When the wire feeder stops, a 15 kg wire spool wants to run on and throw loose turns. A foam washer under the spool's nut presses the spool backwards; design what it is pressed against.

The part slips over the fixed spindle, 50.4 mm in diameter, and lies against a flange 70 mm across. From that flange to the nut's stop is 109.5 mm. Into this length go your part, a spool 100 to 103 mm wide and the washer, which must end up between 8 and 5 mm thick. The spool is 270 mm across. Slack wire mustn't drop behind its rear rim. A guard surrounds it all, 328 mm across inside. The spindle carries the spool's weight, so only the washer's light push reaches you. Needed: 300 a year.

The stack leaves 109.5 − 100 − 8 = 1.5 mm, and the widest spool gives the same answer with the washer at 5. So the part is a flat disc of 1.52 mm sheet. DC01 will do, since the push is light and the spindle's flange backs the middle.

The disc is 286 mm across, 8 mm beyond the spool's rim all round, so a loose turn lands on the disc instead of slipping behind the spool. About 20 mm stays free to the guard. The 51 mm bore slides over the spindle with 0.6 mm of play. Nothing fastens it; spool and flange hold it between them. Six 30 mm holes lie on a 104 mm circle.

Laser cutting gives the whole shape. A sheet this thin and wide is too limp for our tumbler, so the edges are brushed by hand before powder coating.

The part in build123d (millimetres):

```python
"""Brake disc."""

from collections import namedtuple
from math import asin, atan2, cos, degrees, dist, radians, sin
from build123d import *

SPOOL_BORE = 51
THIN = 1.52
CENTRE = (0, 0)


def polar(radius, angle, about=CENTRE):
    return about[0] + radius * cos(radians(angle)), about[1] + radius * sin(radians(angle))


def ring(diameter, count, start=0, about=CENTRE):
    return [polar(diameter / 2, start + 360 * k / count, about) for k in range(count)]


def disc(diameter, at=CENTRE):
    return [(*at, diameter / 2)]


def tangents(outline):
    """The direction, in degrees, from each circle's centre to where the outline leaves it."""
    pairs = zip(outline, outline[1:] + outline[:1])
    return [degrees(atan2(b[1] - a[1], b[0] - a[0]) - asin((b[2] - a[2]) / dist(a[:2], b[:2]))) - 90 for a, b in pairs]


def profile(outline):
    """The face inside an outline: arcs joined by tangent lines."""
    if len(outline) == 1:
        return Face(Wire.make_circle(outline[0][2], Plane(outline[0][:2])))
    leave, edges = tangents(outline), []
    for k, (u, v, r) in enumerate(outline):
        nu, nv, nr = outline[(k + 1) % len(outline)]
        if r:
            swing = (leave[k] - leave[k - 1]) % 360 - (360 if r < 0 else 0)
            edges.append(Edge.make_three_point_arc(*(polar(r, leave[k - 1] + swing * t, (u, v)) for t in (0, 0.5, 1))))
        edges.append(Edge.make_line(polar(r, leave[k], (u, v)), polar(nr, leave[k], (nu, nv))))
    return Face(Wire(edges))


Panel = namedtuple("Panel", "outline holes bend", defaults=[(), None])  # holes are outlines; the next panel starts at v = 0
Sheet = namedtuple("Sheet", "thickness panels radius", defaults=[0])


def holes(diameter, places):
    return [disc(diameter, at) for at in places]


BRAKE_DISC = Sheet(THIN, [Panel(disc(286), [disc(SPOOL_BORE), *holes(30, ring(104, 6))])])
sheet = BRAKE_DISC

t, frame = sheet.thickness, Location()
with BuildPart() as part:
    for panel in sheet.panels:
        with BuildSketch(Plane(frame)):
            add(profile(panel.outline))
            for hole in panel.holes:
                add(profile(hole), mode=Mode.SUBTRACT)
        extrude(amount=t)
        if panel.bend:
            v, u0, u1, angle = panel.bend
            pivot = Pos(0, v, t + sheet.radius if angle > 0 else -sheet.radius)
            section = Face(Wire.make_polygon([(u0, v, 0), (u1, v, 0), (u1, v, t), (u0, v, t)]))
            revolve(section.moved(frame), Axis((0, 0, 0), (angle, 0, 0)).located(frame * pivot), abs(angle))
            frame = frame * pivot * Rot(angle, 0, 0) * pivot.inverse() * Pos(0, v, 0)

result = part.part
```
